- Lines the recess in the front of a robot's upper shell, carries a depth camera there and closes the hole round it.
- Datum: robot's middle plane and the floor; y runs to the rear.
- Shell opening: 134 wide, 59 high, corner radius 6, centred at z 463. In the middle, the shell's face leans from y -226 at the bottom to y -217 at the top; it curves back by 7 to the opening's sides.
- Camera: 90 x 25 x 24 deep, 75 g, back face at y -180, centre at z 469. Two M3 threads in its back, 45 apart. Its plug leaves through the middle of the back.
- Behind, a cable runs down at y -168.
- The camera's wide view must stay free of bright reflections.
- Indoor use, wiped with a damp cloth.
- 2,000 a year.

A dark box, open in front, does all three jobs. I mould it in black PC-ABS with 2 mm walls, so that it reflects little light into the lens.

Its back wall lies between y -180 and -178. The camera seats on the inner face, held from behind through two 3.4 mm holes, and a 12 mm hole between them passes the plug. That leaves about 10 mm to the cable's centre line for screw heads and plug.

The box is 132.9 x 57.9 at the back and widens forward by 0.6 degrees a side. It leaves the mould that way and nearly fills the opening at the front, so the glue gap stays thin. The rim is trimmed to the shell's leaning face, 0.1 mm below it, so no edge stands proud.

Corners round the back are 1.2 mm inside and 3.2 mm outside, which keeps the wall even.

CAD program (CadQuery, mm):

```python
"""Camera cowl."""

import math
import cadquery as cq

SIDES = (1, -1)  # left, right
PIN_DRAFT = 0.6
THIN_ROOT = 1.2
CLEAR = {3: 3.4, 4: 4.5, 5: 5.5, 6: 6.6, 10: 10.5}  # clearance holes
WAIST = 20  # where the body is widest
BODY = (193, -246, 254, 330, 800, 400, 75, 115)
SHOULDER_TOP = 513
SHOULDER_ROWS = [(448.6, 8, 193, -248, 256, 75, 115), (455, 7.9, 191, -237, 255, 74, 114), (462, 7.4, 189, -228, 253, 72, 113), (472, 6.2, 185, -222, 251, 70, 111),
                 (485, 4.3, 180, -219, 248, 68, 109), (499, 2.2, 175, -217, 244, 66, 107), (SHOULDER_TOP, 0, 169, -215, 240, 64, 105)]
RECESS, RECESS_BACK = (0, 463, 134, 59, 6), -180
COWL_SCREWS = [(s * 22.5, RECESS_BACK + 2, RECESS[1] + 6) for s in SIDES]


def level(z, slope=0):
    """A plane at height z that rises toward the back."""
    a = math.radians(slope)
    return cq.Plane(origin=(0, 0, z), xDir=(1, 0, 0), normal=(0, -math.sin(a), math.cos(a)))


def tapered(plane, size, height, draft):
    """A rounded block (length, width, radius) that narrows as it rises from the plane."""
    less = height * math.tan(math.radians(draft))
    start, end = [
        cq.Sketch().rect(size[0] - 2 * inset, size[1] - 2 * inset).vertices().fillet(size[2] - inset)
        for inset in (0, less)
    ]
    return (
        cq.Workplane(plane)
        .placeSketch(start, end.moved(cq.Location(cq.Vector(0, 0, height))))
        .loft(ruled=True)
    )


def plan(plane, sizes, inset=0, waist=WAIST):
    """An outline of eight tangent arcs, seen from above."""
    half, front, rear, nose, side, tail, front_r, rear_r = sizes
    nose_c, side_c, tail_c = cq.Vector(0, front + nose), cq.Vector(half - side, waist), cq.Vector(0, rear - tail)

    def corner(centre, big, r, way):
        a, b, span = big - r, side - r, (side_c - centre).Length
        along, u = (a * a - b * b + span * span) / (2 * span), (side_c - centre) * (1 / span)
        across = cq.Vector(-u.y, u.x) * math.sqrt(a * a - along * along)
        return max((centre + u * along + across * s for s in SIDES), key=lambda p: way * p.y)

    fore, aft = corner(nose_c, nose, front_r, -1), corner(tail_c, tail, rear_r, 1)
    ends = [c + (c - big).normalized() * (r - inset) for c, big, r in ((fore, nose_c, front_r), (fore, side_c, front_r), (aft, side_c, rear_r), (aft, tail_c, rear_r))]
    ends = [(p.x, p.y) for p in ends]
    ends += [(-x, y) for x, y in ends[::-1]]
    outline = cq.Workplane(plane).moveTo(*ends[0])
    for k, r in enumerate((front_r, side, rear_r, tail, rear_r, side, front_r, nose)):
        outline = outline.radiusArc(ends[(k + 1) % 8], inset - r)
    return outline.close().val()


def shoulder_skin(inset=0):
    """The shoulder's outer body, or one that lies deeper by inset and is open below."""
    rows = []
    for row in SHOULDER_ROWS:
        plane = level(row[0] - (inset if row[0] == SHOULDER_TOP else 0.6 * inset), row[1])
        rows.append(plan(plane, (*row[2:5], *BODY[3:6], *row[5:]), 0.9 * inset))
    return cq.Workplane(obj=cq.Solid.makeLoft(rows))


def cowl_room(inset):
    u, z, wide, high, r = RECESS
    plane = cq.Plane(origin=(u, RECESS_BACK + 2 - inset, z), xDir=(1, 0, 0), normal=(0, -1, 0))
    size = (wide - 1.1 - 2 * inset, high - 1.1 - 2 * inset, r - 0.5 - inset)
    return tapered(plane, size, 60, -PIN_DRAFT).faces(">Y").edges().fillet(THIN_ROOT + 2 - inset)


cowl = cowl_room(0).cut(cowl_room(2)).intersect(shoulder_skin(0.1))

back = cq.Workplane("XZ", origin=(0, *COWL_SCREWS[0][1:]))
cowl = cowl.cut(back.pushPoints([(p[0], 0) for p in COWL_SCREWS]).circle(CLEAR[3] / 2).extrude(2))
plug = cq.Workplane("XZ", origin=(0, *COWL_SCREWS[0][1:])).circle(12 / 2).extrude(2)
cowl = cowl.cut(plug)  # for the camera's plug

result = cowl
```
